Each folding leg of a survey drone has a drive unit that must hang from two cross bars. Design the piece between them. Distances x run outboard from the craft's centre line, y fore and aft from the drive's axis.

The bars are 12 mm square, lie at y = ±20 mm and end at x = 134 mm. They are drilled for M3 at x = 66, 107 and 128 mm. The drive's body, 24 mm wide, has a flat top from x = 80 to 116 mm with M3 threads at x = 97 and 105 mm, y = ±9 mm. Two side cheeks flank it, 29 mm over their outer faces, with their upper edges flush with that top from x = 66 to 150 mm. They carry the leg's pivot at x = 136 mm.

A hard landing pushes up with 100 N and turns the unit with 8 N m about the pivot. We build 200 of these a year, for dusty fields.

Everything it joins is flat and parallel, so the part is a plain plate, laser cut from 3 mm 6061 aluminium and anodised black. No bend or milling is needed.

It is 52 mm wide, which matches the outer faces of the bars, and runs from x = 60 mm. Past the bar ends at 134 mm it narrows to 34 mm at x = 153 mm. That nose covers the cheeks to their ends, so their upper edges bear on it and pass the landing push straight up, beside the pivot.

Six 3.3 mm holes take the bar bolts and four more the body's screws. Between the inner and outer rows of bar bolts lie 62 mm, so 8 N m becomes 8,000 / 62 = 129 N a row, shared by two M3 bolts. Corners are rounded to 3 mm.

The model, in CadQuery:

```python
"""Retract plate."""

import cadquery as cq

M3_CLEAR = 3.3
BAR_L = 268
BAR_Y = 20
BAR_BOLTS_X, BAR_END_BOLT_X = (66, 107), 128
RETRACT_T = 3
RETRACT_PLATE_X, RETRACT_PLATE_W, RETRACT_NOSE_W = (60, 153), 52, 34
BODY_TOP_X = (97, 105)
BODY_TOP_Y = 9
CHEEK_CORNER = 3

BODY_TOP_SCREWS = [(x, s * BODY_TOP_Y) for x in BODY_TOP_X for s in (-1, 1)]

root, nose = RETRACT_PLATE_X
shoulder = BAR_L / 2
side = [(root, RETRACT_PLATE_W / 2), (shoulder, RETRACT_PLATE_W / 2), (nose, RETRACT_NOSE_W / 2)]
bar_bolts = [(x, s * BAR_Y) for x in (*BAR_BOLTS_X, BAR_END_BOLT_X) for s in (-1, 1)]

plate = (
    cq.Workplane("XY")
    .polyline([(x, -y) for x, y in side] + side[::-1])
    .close()
    .extrude(RETRACT_T)
    .edges("|Z")
    .fillet(CHEEK_CORNER)
    .faces(">Z")
    .workplane(origin=(0, 0, 0))
    .pushPoints(bar_bolts + BODY_TOP_SCREWS)
    .hole(M3_CLEAR)
)

result = plate
```
